- The up and down keys of a patient lift's hand control, in one piece. It must also keep splashes and cleaner out of the two key windows.
- Datum: the circuit board's face. The inside of the handset's front is 6.25 mm above it, and that wall is 2.2 thick.
- Windows: two, each 14 x 12 with 2 mm corners, side by side across their 12 mm width, centres 15 apart.
- Switches: one on the board under each window's centre, 5.0 high. They must not be held down when nobody presses.
- Board and front are screwed together and clamp whatever lies between them.
- Pressed by thumb many times a day, sometimes with wet gloves.
- 2,400 a year.

Silicone stays soft, stands cleaner and can be pressed in a simple two-part mould, so one piece serves as keys, spring and seal.

It is a shallow box, 20 x 33 mm, open toward the board. Its skirt, 1.2 thick, stands on the board and props the top against the handset's front. The top is a 0.7 mm web, whose underside lies 5.55 above the board. As moulded, that leaves 0.55 mm over each 5 mm switch, of which the seal's squeeze takes up to 0.3.

For the seal, a bead 0.3 mm high runs round both windows on the upper face. Skirt and web fill the 6.25 mm between board and front exactly, so screwing the board to the front squeezes skirt, web and bead together by 0.3 mm.

The web is that thin to keep the keys safely off their switches. Each portion gives by its height over its width: 5.55 / 1.2 = 4.6 for the skirt, 0.7 / 1.2 = 0.6 for the web's edge and 0.3 / 1 = 0.3 for the bead. The skirt so takes 4.6 / 5.5 of the 0.3 mm, or 0.25, and the web sinks with it. That leaves 0.3 mm over the switches, and 0.25 mm stays free even if the skirt takes the whole 0.3. A 1 mm web would start only 0.25 mm over the switches and sink by 0.24. The 0.01 mm left is less than the moulding's tolerance, and a key that holds its switch down starts the lift.

The keys are 0.2 mm smaller than their windows on every side. They rise 2.8 mm, 0.6 more than the 2.2 mm wall, as they sink with the web. They so stand at least 0.3 proud when clamped, where a thumb finds them; at 2.5 mm they would be nearly flush. Skirt and keys have 2° of draft.

The model, in CadQuery:

```python
"""Keypad, in the handset's coordinates: the board's face is z = 10.55, the front lies toward +z, and the windows' centres are at x = 137, y = -7.5 and 7.5."""

import cadquery as cq

SIDES = (-1, 1)  # right, left
BOARD_T = 1.6
HANDSET_WALL = 2.2
HANDSET_FRONT = 19
KEY_X = 137
KEY_Y = 7.5
KEY_SIZE = (14, 12)


def rounded(plan, inset=0):
    """A rounded rectangle from its (length, width, radius), moved inward."""
    length, width, radius = plan
    return cq.Sketch().rect(length - 2 * inset, width - 2 * inset).vertices().fillet(radius - inset)


def prism(sketch, z0, z1, y=0, draft=0):
    """A prism that has this outline at z0 and narrows toward z1."""
    return cq.Workplane("XY", origin=(KEY_X, y, z0)).placeSketch(sketch).extrude(z1 - z0, taper=draft)


def band(plan, across, z0, z1):
    """A strip round a shell's rim, between two distances from its outside."""
    return prism(rounded(plan, across[0]), z0, z1).cut(prism(rounded(plan, across[1]), z0, z1))


HANDSET_ROOF = HANDSET_FRONT - HANDSET_WALL
HANDSET_BOARD_Z = HANDSET_ROOF - 7.85
KEYPAD_BEAD = 0.3

KEY_PLAN = (*KEY_SIZE, 2)
KEYPAD_PLAN = (KEY_SIZE[0] + 2 * 3, 2 * KEY_Y + KEY_SIZE[1] + 2 * 3, 0.5 + 3)

foot = HANDSET_BOARD_Z + BOARD_T
keypad = prism(rounded(KEYPAD_PLAN), foot, HANDSET_ROOF, draft=2)
keypad = keypad.cut(prism(rounded(KEYPAD_PLAN, 1.2), foot, HANDSET_ROOF - 0.7, draft=2))  # clamped, web and keys sink by up to the bead's height
keypad = keypad.union(band(KEYPAD_PLAN, (0.4, 1.4), HANDSET_ROOF, HANDSET_ROOF + KEYPAD_BEAD))
for side in SIDES:
    keypad = keypad.union(prism(rounded(KEY_PLAN, 0.2), HANDSET_ROOF, HANDSET_FRONT + KEYPAD_BEAD + 0.3, y=side * KEY_Y, draft=2))

result = keypad
```
